A 28 g battery pack rides on this plate, the roof of a small quadcopter, held by a strap round the plate's middle that is pulled with 20 N; in an upside-down fall of 1 m the 93 g craft lands on the pack, and the plate may bend but not break. From the craft's centre, x aft, it is screwed with M2 to standoffs at (-36.4, ±9.6) and (29.2, ±7.1) mm and traps 4.6 by 1.5 mm tabs at (-28.6, ±9). Below the nose a camera tilts about an axis at x = -27.1, 8.8 mm under the plate, its lens 9.4 mm across and reaching 10.2 mm forward, and must get to 30 degrees up, while two 1.8 mm power leads come out at the middle of the tail; 400 are needed a year, as light as possible.

Strap pull is mild: 324 N mm at mid-span on about 14 mm of net width gives 62 MPa. The fall is what counts. I estimate 400 MPa beside the rear screws, to be tested, which would crack a phenolic sheet. Aluminium 7075-T6, 1.5 mm thick, yields at about 503 MPa and bends first. It is routed from sheet in one set-up and anodised.

The outline is 71 mm long. Its nose is forked, with the middle cut back to about x = -31, because under a straight front the lens would strike at about 28 degrees. A notch about 3 mm deep in the tail lets the power leads rise. The sides draw in to about 25 mm where the strap goes round, which helps to keep it in place. Angular windows take out mass between the load paths, and the upper edges of outline and windows are broken by 0.25 mm. The outline's lower edge is broken by 0.25 mm as well, with a hand deburring tool before anodising: the strap turns round it at the waist and the power leads rise past it in the tail notch, so a sharp one could cut the strap or bare a live lead against the metal.

The part in build123d (millimetres):

```python
"""Top plate."""

import math
from build123d import *

TOP_T = 1.5
EDGE_BREAK = 0.25
FRONT_POST, REAR_POST = (-36.4, 9.6), (29.2, 7.1)
M2_CLEAR = 2.2
SIDE_Y = 9
TAB_X = -28.6
SLOT_L, SLOT_W, SLOT_R = 5.4, 1.7, 0.55
TOP_EDGE = [(-31.1, 0, 12), (-31.8, 5.2, 3.5), (-38.8, 7.9, 2.1), (-38.8, 12.1, 2.3), (-28, 11.5, 60), (-18.5, 12, 12), (-13.5, 13.8, 6),
            (-5, 12.3, 20), (2.5, 12.9, 18), (10.2, 15.4, 6.5), (19.5, 10.2, 14), (32.2, 9.9, 2.8), (32.2, 3.2, 2), (28, 0, 1.5)]
TOP_MIDDLE_WINDOWS = [[(-28.1, 2.1, 0.8), (-24.7, 4.6, 0.8), (-21.4, 1.7, 0.8)],
                      [(6.2, 0, 1.2), (11.2, 3.8, 1), (15.6, 0, 1)]]
TOP_SIDE_WINDOWS = [[(-18.4, 3, 0.6), (-5.4, 3, 0.6), (-14.1, 8.2, 0.6)],
                    [(-7, 8.1, 0.7), (-1.5, 3.1, 2), (3.9, 3.1, 3), (11.9, 8.1, 0.8), (8.2, 11, 2), (0.5, 8.3, 14)],
                    [(14.5, 5.3, 0.6), (23, 0.9, 1), (28, 5.3, 0.6)]]


def both_sides(half):
    """The corners of a half outline, followed by their mirror images."""
    return half + [(x, -y, r) for x, y, r in reversed(half) if y]


def rounded(corners):
    """A face inside a polygon whose corners each have their own radius."""
    with BuildSketch(mode=Mode.PRIVATE) as sketch:
        with BuildLine():
            arcs = []
            for before, (x, y, r), after in zip(corners[-1:] + corners, corners, corners[1:] + corners[:1]):
                corner = Vector(x, y)
                back, on = ((Vector(*p[:2]) - corner).normalized() for p in (before, after))
                half = math.radians(back.get_angle(on)) / 2
                reach, crown = r / math.tan(half), r / math.sin(half) - r
                arcs.append((corner + back * reach, corner + (back + on).normalized() * crown, corner + on * reach))
            for arc, following in zip(arcs, arcs[1:] + arcs[:1]):
                ThreePointArc(*arc)
                Line(arc[2], following[0])
        make_face()
    face = sketch.face()
    return face if face.normal_at().Z > 0 else -face


POSTS = [(x, side * y) for x, y in (FRONT_POST, REAR_POST) for side in (-1, 1)]
TAB_SLOTS = [(TAB_X, side * SIDE_Y) for side in (-1, 1)]

with BuildPart() as plate:
    with BuildSketch():
        add(rounded(both_sides(TOP_EDGE)))
        for half in TOP_MIDDLE_WINDOWS:
            add(rounded(both_sides(half)), mode=Mode.SUBTRACT)
        for window in TOP_SIDE_WINDOWS:
            for side in (-1, 1):
                add(rounded([(x, side * y, r) for x, y, r in window]), mode=Mode.SUBTRACT)
    extrude(amount=TOP_T)
    chamfer(plate.faces().sort_by(Axis.Z)[-1].edges(), EDGE_BREAK)
    chamfer(plate.faces().sort_by(Axis.Z)[0].outer_wire().edges(), EDGE_BREAK)  # by hand, for the strap and the power leads
    with BuildSketch():
        with Locations(*TAB_SLOTS):
            RectangleRounded(SLOT_L, SLOT_W, SLOT_R)
    extrude(amount=TOP_T, mode=Mode.SUBTRACT)
    with Locations(*POSTS):
        Hole(M2_CLEAR / 2)

result = plate.part
```
